A robot arm stands on the thin deck of a mobile base. This part joins the two and gives both sets of screws something to hold in.

Measured from the arm's vertical axis:
- Deck below: 10 mm thick, four 10 mm holes on a 140 mm circle at 0°, 90°, 180° and 270°, for M8 × 25 screws from beneath. A 50 mm cable hole lies in the centre.
- Arm foot above: flange 160 mm across and 12 mm thick, four 9 mm holes on the same circle at 45° to the deck's, for M8 × 25 screws from above.
- The foot has a 6 mm reamed hole on that circle at 112.5°; the arm must return to the same heading after removal.
- Overturning moment up to 204 N m, in any direction.
- Indoor use; 50 a year.

The 10 mm deck is short of the 12 mm of thread that I want for M8 in aluminium, so the plate takes threads for both neighbours. Eight M8 holes are tapped right through on the 140 mm circle. The deck screws enter by 25 − 10 = 15 mm and the foot screws by 25 − 12 = 13 mm. At 20 mm thick, neither set reaches the far face.

The worst foot screw carries about 2 × 204 / (4 × 0.07) = 1,460 N, which is light for M8 in 6061-T6.

A 168 mm disc gives the whole 160 mm foot a seat. The 70 mm centre hole stands clear of the deck's cable hole all round. Two reamed holes, each 9 mm deep, grip 6 mm dowels for the heading, at 112.5° and 337.5° on the 140 mm circle.

The first dowel alone wouldn't hold the heading. The foot's 9 mm holes leave the M8 screws 0.5 mm of play all round, and the farthest screw is 137 mm from that dowel, so the foot could turn by 0.5 / 137 rad, or 0.2° each way: 3.6 mm at 1 m. For the second dowel I ask the foot's designer for a slot through the flange at 337.5°, 6.02 to 6.05 mm wide and 7 mm long, that points at the first dowel; without it the foot won't sit down. The slot's length takes up any error in the dowels' spacing of 129 mm, and its width lets the foot turn by no more than some 0.025 / 129 rad each way, or 0.2 mm at 1 m. As the two don't lie opposite each other, the foot still goes on only one way round.

The outline is flat, so it is laser-cut, then drilled, reamed, tapped and powder coated, with the reamed and tapped holes plugged and both clamped faces masked. A coat of some 0.08 mm would keep the dowels out of their seats, clog the threads and creep under the screws' load. No casting is needed for 50 a year.

CAD program (CadQuery, mm):

```python
"""Arm plate."""

import math
import cadquery as cq

DOWEL_GRIP = 0.02  # a seat is reamed so much under its m6 pin
DOWEL = (6, 14)
BIG_GROMMET_D = 50
ARM_PLATE_D, ARM_PLATE_T = 168, 20
FOOT_PCD = 140


def polar(r, angle):
    return r * math.cos(math.radians(angle)), r * math.sin(math.radians(angle))


def circle_of(count, pcd, start=0):
    return [polar(pcd / 2, start + k * 360 / count) for k in range(count)]


def drill_shape(d, depth):
    r = d / 2
    return (
        cq.Workplane("XZ")
        .polyline([(0, 1), (r, 1), (r, -depth), (0, -depth - 0.6 * r)])
        .close()
        .revolve(360, (0, 0), (0, 1))
    )


FOOT_BOLTS = circle_of(4, FOOT_PCD, 45)
ARM_PLATE_BOLTS = circle_of(4, FOOT_PCD)
FOOT_PINS = [polar(FOOT_PCD / 2, angle) for angle in (112.5, 337.5)]  # the foot has a round hole for the first, and needs a slot for the second

seat = (
    cq.Workplane("XY")
    .circle(ARM_PLATE_D / 2)
    .circle((BIG_GROMMET_D + 20) / 2)
    .pushPoints(FOOT_BOLTS + ARM_PLATE_BOLTS)
    .circle(8 / 2)
    .extrude(ARM_PLATE_T)
)

pin_drill = drill_shape(DOWEL[0] - DOWEL_GRIP, 9)
for x, y in FOOT_PINS:
    seat = seat.cut(pin_drill.translate((x, y, ARM_PLATE_T)))

result = seat
```
